Above and below a narrow cabinet door, a cross piece has to tie a sheet-metal ladder to the bracket at the hinge side and give the door's end latch something to catch. Let x start at the ladder's side face, y at the rear plane of the bracket and z at the piece's mid-height: the ladder is screwed at y 18, z 0, the bracket at x 96, z 0, and the ladder's own front flange fills x 0 to 23 beyond 12.5 mm on the door side of mid-height. The latch turns about x 39, 36 mm from mid-height toward the door; its toe, 14 mm wide, reaches 22 mm from that axis, slides behind the piece and may be pulled forward with 100 N. Top and bottom places together need 4,000 a year.

The latch toe ends 36 - 22 = 14 mm from mid-height. A strip 44 mm high therefore gives it 8 mm to catch behind. That height can't run on to the ladder, whose flange begins at 12.5 mm, so the strip narrows there to a tongue of 23 mm, which clears the flange by 1 mm. The tongue bends back along the ladder's face and takes its screw.

The tongue is the weak place. Under 100 N at x 39 it sees 100 × 57/96 × 23.5 = 1,395 N·mm where it widens, and 2 mm sheet has 23 × 2² / 6 = 15.3 mm³ there: 91 MPa in bending. The toe pulls about 18 mm off mid-height, which adds some 35 MPa in torsion; DC01 bears both.

It is laser-cut, bent and tumbled. Zinc plating suits it better than paint, which the toe would scrape off. The shape is the same above and below its middle, so one piece serves both ends of the door.

The part in CadQuery (millimetres):

```python
"""Sealing strap. Ties the unit support to the right cover bracket; the door's end latches catch behind it. x = 0 lies on the support."""

import cadquery as cq

WIDTH = 508
SHEET = 2
PLAY = 0.5
EDGE = 9  # from a screw to the edge of its sheet
PILOT_10 = 4.1
JAMB_Y = 14
SEAT_Y = JAMB_Y + SHEET  # the bracket's rear plane, which is y = 0 in this part
LIP_SCREW_X = 22
STRAP_HEIGHT, STRAP_TONGUE, STRAP_END, STRAP_SCREW_Y = 44, 23, 500, 34
LADDER_X = 388
LADDER_FLANGE_X = 413

t = SHEET
x0 = LADDER_X + t
step = LADDER_FLANGE_X + PLAY - x0
screw_y = STRAP_SCREW_Y - SEAT_Y

# Bent tongue; the inside radius is one thickness
tongue = (
    cq.Workplane("XY")
    .moveTo(t, screw_y + EDGE)
    .lineTo(0, screw_y + EDGE)
    .lineTo(0, 2 * t)
    .tangentArcPoint((2 * t, 0), relative=False)
    .lineTo(step, 0)
    .lineTo(step, t)
    .lineTo(2 * t, t)
    .tangentArcPoint((t, 2 * t), relative=False)
    .close()
    .extrude(STRAP_TONGUE / 2, both=True)
)

plate = (
    cq.Workplane("XY", origin=(step, 0, 0))
    .box(STRAP_END - x0 - step, t, STRAP_HEIGHT, centered=(False, False, True))
)

# Pilot holes: #10-32 thread-cutting screws come through the support and the bracket and cut their threads here
support_hole = cq.Workplane("YZ").moveTo(screw_y, 0).circle(PILOT_10 / 2).extrude(t)
lip_hole = (
    cq.Workplane("XZ", origin=(0, t, 0))
    .moveTo(WIDTH - LIP_SCREW_X - x0, 0)
    .circle(PILOT_10 / 2)
    .extrude(t)
)

result = tongue.union(plate).cut(support_hole).cut(lip_hole)
```
